Design the gate that holds a tool-change arm in line while its two BT30 tapers (7:24) leave and enter their seats.

- Datum: the arm shaft's axis, and z = 0 at the underside of the raised index blade.
- Blade: 9.96 mm wide, 6 thick, its end 60 from the axis. Seen from the shaft, it swings in from the right at full height, stops, and drops 80 mm. After half a turn below, an opposite blade rises into the gate.
- The tools sit 250 mm from the axis and may stray by no more than 0.2 mm while their tapers are close to their seats.
- Seat: a flat face above, at z = 9.6, 36 wide, from 63 to 83 from the axis, with two M6 threads at 73, 9 to each side.
- The arm's top sweeps past at z = -14. The arm lies along the blades, about 30 to each side, and parks 41° to the right.
- The gate must be adjustable to the blade at assembly.
- Coolant mist; 400 a year.

The blade has to enter sideways at the top, yet be held on both sides soon after it starts to drop. That sets the shape: a 10 mm slot with one high jaw and one low jaw.

- **Low jaw:** its top is 0.5 mm under the raised blade, which therefore swings in over it.
- **Play:** 10 - 9.96 = 0.04 mm at 60 mm lets the tool stray 0.04 x 250 / 60 = 0.17 mm.
- **Height:** the gate reaches 12 mm below the raised blade's underside, 2 mm clear of the arm. It guides until the blade has dropped about 17 mm, by when the taper has 17 x 7 / 24 = 5 mm of clearance on diameter.
- **Lead-ins:** 1 mm chamfers at the slot's foot catch the rising blade, and one on the low jaw catches the dropping blade.
- **Setting:** the M6 screws pass 6.6 mm holes, so the gate can shift 0.3 mm each way. Their heads are sunk, clear of the arm. But the arm covers them while the blade is in the gate, so they are first only nipped up and the gate is tapped to the blade. Then the arm is swung back to its park, where its edge is 11 mm from the nearer screw's axis, the screws are tightened, and the blade is swung in again as a check.

It is milled from alloy steel bar and nitrided, because wear would add directly to the play.

CAD program (CadQuery, mm):

```python
"""Arm gate. It is set to the blade while a gauge in the claw stands in the spindle.

Here z = 0 lies 18 mm below the underside of the raised blade.
"""

import cadquery as cq

Z_TRAVEL = 394
TABLE_TOP = 770
NOSE_GAP = 152  # least distance from nose to table
NOSE_Z = TABLE_TOP + NOSE_GAP + Z_TRAVEL
CLEARANCE = {4: 4.5, 5: 5.5, 6: 6.6, 8: 9, 10: 11, 12: 13.5, 14: 15.5, 16: 17.5}
CAP_HEAD = {4: (7, 3), 5: (8.5, 4), 6: (10, 5), 8: (13, 6), 10: (16, 8), 12: (18, 10), 14: (21, 12), 16: (24, 14)}  # ISO 4762: head, key

GROOVE_Z = -13.6
ARM_Z = NOSE_Z + GROOVE_Z
ARM_TOP = 4
CAM_BOX_Z = 1400
BOX_NECK = -70
ARM_FLANGE_TOP = ARM_TOP + 14
INDEX_R = 60
INDEX_W = 10
GATE_UNDER, GATE_TOP = ARM_TOP + 2, CAM_BOX_Z + BOX_NECK - ARM_Z
GATE_JAW = ARM_FLANGE_TOP - 0.5
GATE_LEAD = 1
GATE_SCREW = 6


def block(x0, x1, y0, y1, z0, z1, r):
    return (
        cq.Workplane("XY", origin=((x0 + x1) / 2, (y0 + y1) / 2, z0))
        .rect(x1 - x0, y1 - y0)
        .extrude(z1 - z0)
        .edges("|Z")
        .fillet(r)
    )


half, throat = INDEX_W / 2, INDEX_R + 5

gate = block(-18, 18, INDEX_R - 14, INDEX_R + 23, GATE_UNDER, GATE_TOP, r=5)
gate = gate.cut(block(-half, half, 0, throat, GATE_UNDER, GATE_TOP, r=4))

# lead-in around the underside of the slot
gate = gate.edges(
    cq.selectors.BoxSelector(
        (-half - 0.1, 0, GATE_UNDER - 0.1),
        (half + 0.1, throat + 0.1, GATE_UNDER + 0.1),
    )
).chamfer(GATE_LEAD)

# the jaw is open above on one side
gate = gate.cut(block(-half, 30, 0, throat, GATE_JAW, GATE_TOP, r=4))

# lead-in along the top of the low jaw, with a conical end
lead = (
    cq.Workplane("XZ")
    .polyline([(half - GATE_LEAD, GATE_JAW), (half, GATE_JAW - GATE_LEAD), (half + GATE_LEAD, GATE_JAW)])
    .close()
    .extrude(-(INDEX_R + 0.5))
)
lead_end = (
    cq.Workplane("XZ", origin=(half, INDEX_R + 0.5, 0))
    .polyline([(0, GATE_JAW), (0, GATE_JAW - GATE_LEAD), (GATE_LEAD, GATE_JAW)])
    .close()
    .revolve(360, (0, 0, 0), (0, 1, 0))
)
gate = gate.cut(lead).cut(lead_end)

# screws from below
underside = cq.Plane(origin=(0, INDEX_R + 13, GATE_UNDER), xDir=(1, 0, 0), normal=(0, 0, -1))
gate = (
    gate.copyWorkplane(cq.Workplane(underside))
    .pushPoints([(-9, 0), (9, 0)])
    .cboreHole(CLEARANCE[GATE_SCREW], CAP_HEAD[GATE_SCREW][0] + 1, 7)
)

result = gate
```
